This is the left half of the frame that carries a robot's head. The datum is the nod axis at the head's middle plane, with x outward, y back and z up.

The head turns on a 5 mm pin along x, which stands out of the neck from x = 41 to 45.3. A link drives it with up to 118 N. The link runs from x = 35.6 to 40.6 and turns on a 3 mm pin at y = −32.3, z = 10.5. The pin must be held from outside the link.

At z = 86 a plate lies on top and joins this half to its mirror image with M3 screws at x = 12, y = ±9. The head's shell rests there too, with M3 screws at x = 30, y = ±9. The whole head weighs up to 2 kg. 200 a year, for indoor use.

The pivot needs an upright cheek and the shell a level seat, so I bend one piece of sheet through a right angle. It is 5052-H32, 4 mm thick, laser-cut, with a 4 mm inner radius that this alloy takes without cracking. Four millimetres also gives the M3 screws eight turns of thread, so no nuts are needed inside the head.

The cheek runs from x = 41.3 to 45.3, 0.3 mm from the neck. It is 32 mm wide at the top and reaches forward at the bottom to the link's pin. That pin is pressed into a reamed 2.99 mm hole. The link pulls 5.2 mm to one side of the sheet's middle, so the hole's edge sees 118 / (3 × 4) × (1 + 6 × 5.2 / 4) = 87 MPa, well below yield. A window lightens the middle.

The pivot hole is 5.2 mm and runs straight on its pin. The head can therefore rattle by 0.2 mm, and the hole's wear needs watching. The level flange stops 5 mm short of the middle, so the two halves never touch.

The part in CadQuery (millimetres):

```python
"""Left head yoke."""

import math
import cadquery as cq


def polar(radius, angle):
    return radius * math.cos(math.radians(angle)), radius * math.sin(math.radians(angle))


NOD_Z = 1490
FAR = 600  # a cut that runs right through
NOD_CRANK, NOD_CRANK_ANGLE, NOD_PIN = 34, 18, 3
NOD_EYE = (-polar(NOD_CRANK, NOD_CRANK_ANGLE)[0], NOD_Z + polar(NOD_CRANK, NOD_CRANK_ANGLE)[1])
INSIDE, OUTSIDE, TOP, RADIUS, GAP = 41.3, 45.3, 1576, 4, 5
HEAD_SCREWS, CARRIER_SCREWS = ((30, -9), (30, 9)), ((12, -9), (12, 9))


def lever(a, a_diameter, b, b_diameter):
    """Two eyes and the tangents between them."""
    way = math.degrees(math.atan2(b[1] - a[1], b[0] - a[0]))
    spread = math.degrees(math.acos((a_diameter - b_diameter) / 2 / math.dist(a, b)))

    def on(centre, diameter, turn):
        u, v = polar(diameter / 2, way + turn)
        return centre[0] + u, centre[1] + v

    return (
        cq.Workplane("YZ")
        .moveTo(*on(a, a_diameter, -spread))
        .threePointArc(on(a, a_diameter, 180), on(a, a_diameter, spread))
        .lineTo(*on(b, b_diameter, spread))
        .threePointArc(on(b, b_diameter, 0), on(b, b_diameter, -spread))
        .close()
        .extrude(FAR)
    )


def yoke_cheek():
    y, z = NOD_EYE
    rounded = ((y - 8, z + 8, 6), (y - 4, z - 5, 4), (5, NOD_Z - 7.5, 5))
    cheek = (
        cq.Workplane("YZ")
        .polyline([(16, TOP), (-16, TOP), (-16, TOP - 14), *(c[:2] for c in rounded), (16, TOP - 14)])
        .close()
        .extrude(FAR)
    )
    for u, v, radius in rounded:
        cheek = cheek.edges(cq.selectors.NearestToPointSelector((FAR / 2, u, v))).fillet(radius)
    return (
        cheek
        .cut(lever((-12, NOD_Z + 22), 20, (-3, TOP - 30), 16))
        .cut(cq.Workplane("YZ").center(0, NOD_Z).circle(5.2 / 2).extrude(FAR))
    )


def make_head_yoke():
    """One of two bent cheeks, which the plate on top joins. Here z counts from the floor, and the nod axis lies at z = 1490."""
    sheet = OUTSIDE - INSIDE
    bend = INSIDE - RADIUS, TOP - sheet - RADIUS
    yoke = (
        cq.Workplane("XZ")
        .moveTo(GAP, TOP)
        .lineTo(bend[0], TOP)
        .tangentArcPoint((OUTSIDE, bend[1]), relative=False)
        .lineTo(OUTSIDE, 0)
        .lineTo(INSIDE, 0)
        .lineTo(INSIDE, bend[1])
        .tangentArcPoint((bend[0], TOP - sheet), relative=False)
        .lineTo(GAP, TOP - sheet)
        .close()
        .extrude(FAR, both=True)
    )
    yoke = yoke.intersect(yoke_cheek())
    yoke = yoke.cut(cq.Workplane("YZ").center(*NOD_EYE).circle((NOD_PIN - 0.01) / 2).extrude(FAR))
    screws = (
        cq.Workplane("XY", origin=(0, 0, TOP))
        .pushPoints(HEAD_SCREWS + CARRIER_SCREWS)
        .circle(3 / 2)
        .extrude(-sheet)
    )
    return yoke.cut(screws)


result = make_head_yoke()
```
